A robot charges through two metal strips that must stand upright, though the 2 mm rear hatch behind them leans 8.3 degrees. This part carries them on the hatch. The datum is the hatch's outer surface at the contacts' centre.

The strips sit in an insulating insert, 146 × 58 mm with 8 mm corners and 10 mm thick, whose upright face is 17 mm out from the datum. Four 6 mm sleeves at (±45, ±14) run back to cable lugs and washers, which bear 14 mm behind that face and are up to 9 mm wide. The hatch has a 120 × 46 mm opening for them, and 3.4 mm holes at (±60, ±34) for 2.9 × 9.5 mm tapping screws from behind. The dock presses with 60 N in all. Outdoors, -20 to 50 °C; 150 a year.

This is a wedge with pockets at two angles: the base and its screw holes follow the hatch, everything else follows the upright face. Milling would need tilted set-ups, and 150 a year hardly fills a mould, so it is sintered from PA12 and painted.

The front is 168 × 80 mm and the base 6 mm larger each way, so the sides taper. That alone doesn't shed the rain: as the hatch leans, the top falls only about 0.1 mm in its 23, and the underside leads drips back to the hatch. So the base is bedded in silicone all round. The front stands about 11 mm off the hatch at the bottom and 23 at the top.

A pocket 0.8 mm larger than the insert, 10 mm deep, sets it flush. Behind it a floor, 4 mm thick at the sleeves, takes the dock's push. Four 6.4 mm holes pass the sleeves, and two slots, 102 × 12 mm, open to the back for lugs and screw heads. Pilot holes of 2.3 mm, 9 deep, take the screws from behind and stop about 3 mm short of the front at the thin lower edge.

The part in CadQuery (millimetres):

```python
"""Contact surround."""

import cadquery as cq


def corners_of(width, height, x=0, y=0):
    return [(x + i * width / 2, y + k * height / 2) for i in SIDES for k in SIDES]


SIDES = (-1, 1)
LEAN = 8.3
SURROUND = (168, 80, 9)
INSERT = (146, 58, 8)
STRIP_PITCH = 28
SURROUND_SCREWS, STRIP_SCREWS = corners_of(120, 68), [(-45, 0), (45, 0)]
SURROUND_RISE = 17
INSERT_T = 10
STRIP_SUNK = 8
SURROUND_FLOOR = 4
STRIP_SLEEVE = (4.2, 6, INSERT_T - STRIP_SUNK + SURROUND_FLOOR)


def rounded(width, height, radius):
    return cq.Sketch().rect(width, height).vertices().fillet(radius).reset()


def contact_face():
    """The upright face of the charging contacts, over the leaning hatch."""
    return cq.Plane(cq.Location((0, 0, SURROUND_RISE), (LEAN, 0, 0)))


def strip_screws():
    return [(x, s * STRIP_PITCH / 2) for s in SIDES for x, _ in STRIP_SCREWS]


width, height, radius = SURROUND

part = (
    cq.Workplane("XY")
    .placeSketch(
        rounded(width + 6, height + 6, radius + 3),
        rounded(*SURROUND).moved(contact_face().location),
    )
    .loft(ruled=True)
)

pocket = (
    cq.Workplane(contact_face())
    .placeSketch(rounded(INSERT[0] + 0.8, INSERT[1] + 0.8, INSERT[2] + 0.4))
    .extrude(-INSERT_T)
)
sleeve_holes = (
    cq.Workplane(contact_face())
    .pushPoints(strip_screws())
    .circle((STRIP_SLEEVE[1] + 0.4) / 2)
    .extrude(-30)
)
slots = (
    cq.Workplane(contact_face())
    .workplane(offset=-INSERT_T - SURROUND_FLOOR)
    .pushPoints([(0, s * STRIP_PITCH / 2) for s in SIDES])
    .slot2D(2 * STRIP_SCREWS[1][0] + 12, 12)
    .extrude(-20)
)
screw_holes = cq.Workplane("XY").pushPoints(SURROUND_SCREWS).circle(2.3 / 2).extrude(9)

result = part.cut(pocket).cut(sleeve_holes).cut(slots).cut(screw_holes)
```
